Under the nose of a robot vacuum a swivelling fork carries one free roller, which this brief covers. It turns on a fixed 3 mm steel pin whose axis lies 10 mm above the floor. The fork's pocket is 16.8 mm wide between flat cheeks at its mouth, narrows with its draft to 16.5 mm at its roof, and leaves a radius of 10.8 mm round the pin. The roller carries about 4 N at rest and up to 7 N in braking, rolls at 0.3 m/s over hard floors, carpet and grit, and is swung round on the spot whenever the robot turns. It runs dry. One per cleaner makes 100,000 a year.

The pin's height fixes the diameter at 20 mm. A plain cylinder would scrub across its whole width each time the fork swivels, so I make a barrel: 20 mm in the middle and 17.6 mm at the ends. It stands on a short patch at its crown and pivots there.

PA6 resists wear from grit and runs dry on steel. The bore opens to both ends, so the pin bears only at its middle. Once 0.013 mm has worn off there, the band is 2 mm wide and the pressure 7 N / (3 × 2 mm) = 1.2 MPa. At the bore's 0.05 m/s that makes 0.06 MPa m/s, under the 0.1 or so that dry PA6 bears.

The width of 16 mm leaves 0.4 mm to each cheek at the pocket's mouth and 0.27 mm at the roller's top. A solid barrel would sink and cool slowly, so both ends are cored 7 mm deep, leaving a 2 mm web, a rim and a slim hub. The mould parts at the crown. The bore is 3.16 mm in the middle and opens to 3.36 mm at the ends, which gives draft to both core pins and a free fit.

CAD program (FreeCAD, mm):

```python
"""Caster roller. A barrel about z, cored from both ends."""

import math

import FreeCAD as App
import Part
from FreeCAD import Vector

SIDES = (-1, 1)
DRAFT = 1.0
CASTER_D = 20.0
CASTER_WIDE = 16.0
CASTER_PIN = 3.0


def prism(outer, inner, z0, z1, draft=DRAFT):
    """The ring at z0, extruded to z1; its sides lean in toward z1 by the draft."""
    height = abs(z1 - z0)
    lean = height * math.tan(math.radians(draft))
    base, axis = Vector(0, 0, z0), Vector(0, 0, z1 - z0)
    body = Part.makeCone(outer / 2, outer / 2 - lean, height, base, axis)
    core = Part.makeCone(inner / 2, inner / 2 + lean, height, base, axis)
    return body.cut(core)


half, rim = CASTER_WIDE / 2, CASTER_D / 2
arc = Part.Arc(Vector(rim - 1.2, 0, -half), Vector(rim, 0, 0), Vector(rim - 1.2, 0, half)).toShape()
lines = Part.makePolygon([
    Vector(rim - 1.2, 0, half),
    Vector(CASTER_PIN / 2 + 0.18, 0, half),
    Vector(CASTER_PIN / 2 + 0.08, 0, 0),
    Vector(CASTER_PIN / 2 + 0.18, 0, -half),
    Vector(rim - 1.2, 0, -half),
])
profile = Part.Face(Part.Wire([arc] + lines.Edges))
roller = profile.revolve(Vector(0, 0, 0), Vector(0, 0, 1), 360)
for end in SIDES:
    roller = roller.cut(prism(CASTER_D - 5.8, CASTER_PIN + 3.4, end * half, end))

result = roller
Part.show(result)
```
